- The hollow spine of a robot's turret: joins the turning foot to the plate that carries the arm's drive, 249 mm above.
- Datum: the foot's top face, z = 0.
- Foot: recess 84 mm across, 2.5 mm deep; six M5 threads on a 106 mm circle, from 15°.
- Upper plate: the same recess; four M5 screws from above on a 108 mm circle, from 0°, reaching 9 mm below its face.
- Inside: a stationary shelf 74 mm across and a coil of leads.
- Motor leads leave at z = 145, 0°, through a grommet for a 25 mm hole. Opposite, inside, an M4 screw holds a clip.
- Near the top a motor's side may come within 61 mm of the axis.
- Load: 30 N m of torque, about 16 N m of tilt.
- 150 a year.

Both ends must run true to each other, or the arm's axis leans. The column is therefore turned from thick 6061-T6 tube in one chucking, spigots included.

The tube is 84 mm outside and 76.2 mm inside, which leaves 1.1 mm round the shelf. The 16 N m of tilt gives about 1 MPa, so stiffness and alignment rule, not strength.

Each end has a flange, 120 mm across and 8 mm thick, and a 2 mm spigot with 0.04 mm of play in its recess. At 60 mm radius the flange clears the motor by 1 mm.

The lower screws would be hidden under the upper flange. So that flange has six 9 mm holes in line with them, which pass an M5 head and its key. Its four threads for the screws from above lie between these.

The 25 mm port also admits the driver for the clip's screw, whose thread is directly opposite.

CAD program (CadQuery, mm):

```python
"""Column. The lower flange's screws are driven through holes in the upper one, which takes the R drive's screws from above."""

import cadquery as cq

CLEARANCE = {3: 3.4, 4: 4.5, 5: 5.5, 6: 6.6, 8: 9.0}  # ISO 273 medium
LEAD_IN = 0.5  # chamfer on seats and spigots
PILOT_PLAY = 0.04  # comes off the spigot
TABLE_TOP = 222
DECK_T = 16  # under each reducer's flange
MOTOR_PLATE_T = 8
PILLAR_L = 36
OUTPUT_Z = 19
OUTPUT_PILOT = 2
PILLAR_PCD = 108
DRIVE_PLATE_Z = -DECK_T - PILLAR_L  # its top, below the reducer's seat
COLUMN_D, COLUMN_BORE, COLUMN_FLANGE_D, COLUMN_FLANGE_T, COLUMN_PCD, COLUMN_SCREWS = 84, 76.2, 120, 8, 106, 6
COLUMN_SPIGOT = 2
COLUMN_PORT_D = 25
COLUMN_PORT_Z = 145
DRIVER_HOLE = 9
FOOT_T = 14
FOOT_Z = TABLE_TOP + OUTPUT_Z - OUTPUT_PILOT
TURN_ANGLE = -90
REACH_ANGLE = -135
R_SEAT = 562  # seat of the R reducer
COLUMN_Z = FOOT_Z + FOOT_T
COLUMN_L = R_SEAT + DRIVE_PLATE_Z - MOTOR_PLATE_T - COLUMN_Z

bottom = cq.Workplane("XY")
top = cq.Workplane("XY", origin=(0, 0, COLUMN_L))

spigots = (
    cq.Workplane("XY", origin=(0, 0, -COLUMN_SPIGOT))
    .circle((COLUMN_D - PILOT_PLAY) / 2)
    .extrude(COLUMN_L + 2 * COLUMN_SPIGOT)
    .faces("<Z or >Z")
    .edges()
    .chamfer(LEAD_IN)
)
tube = (
    cq.Workplane("XY", origin=(0, 0, COLUMN_FLANGE_T))
    .circle(COLUMN_D / 2)
    .extrude(COLUMN_L - 2 * COLUMN_FLANGE_T)
)
lower_flange = bottom.circle(COLUMN_FLANGE_D / 2).extrude(COLUMN_FLANGE_T).faces("<Z").edges().chamfer(LEAD_IN)
upper_flange = top.circle(COLUMN_FLANGE_D / 2).extrude(-COLUMN_FLANGE_T).faces(">Z").edges().chamfer(LEAD_IN)
bore = (
    cq.Workplane("XY", origin=(0, 0, -COLUMN_SPIGOT))
    .circle(COLUMN_BORE / 2)
    .extrude(COLUMN_L + 2 * COLUMN_SPIGOT)
)

screw_holes = (
    bottom.polarArray(COLUMN_PCD / 2, 15, 360, COLUMN_SCREWS).circle(CLEARANCE[5] / 2).extrude(COLUMN_FLANGE_T)
)
driver_holes = (
    top.polarArray(COLUMN_PCD / 2, 15, 360, COLUMN_SCREWS).circle(DRIVER_HOLE / 2).extrude(-COLUMN_FLANGE_T)
)
head_holes = (
    top.polarArray(PILLAR_PCD / 2, 45 + REACH_ANGLE - TURN_ANGLE, 360, 4).circle(5 / 2).extrude(-COLUMN_FLANGE_T)
)

side = cq.Workplane("YZ", origin=(0, 0, COLUMN_PORT_Z))
port = side.circle(COLUMN_PORT_D / 2).extrude(COLUMN_D)  # the R motor's leads come in here
clip_hole = side.circle(4 / 2).extrude(-COLUMN_D)  # for the coil's upper clip, screwed through the port

column = (
    spigots.union(tube)
    .union(lower_flange)
    .union(upper_flange)
    .cut(bore)
    .cut(screw_holes)
    .cut(driver_holes)
    .cut(head_holes)
    .cut(port)
    .cut(clip_hole)
)

result = column
```
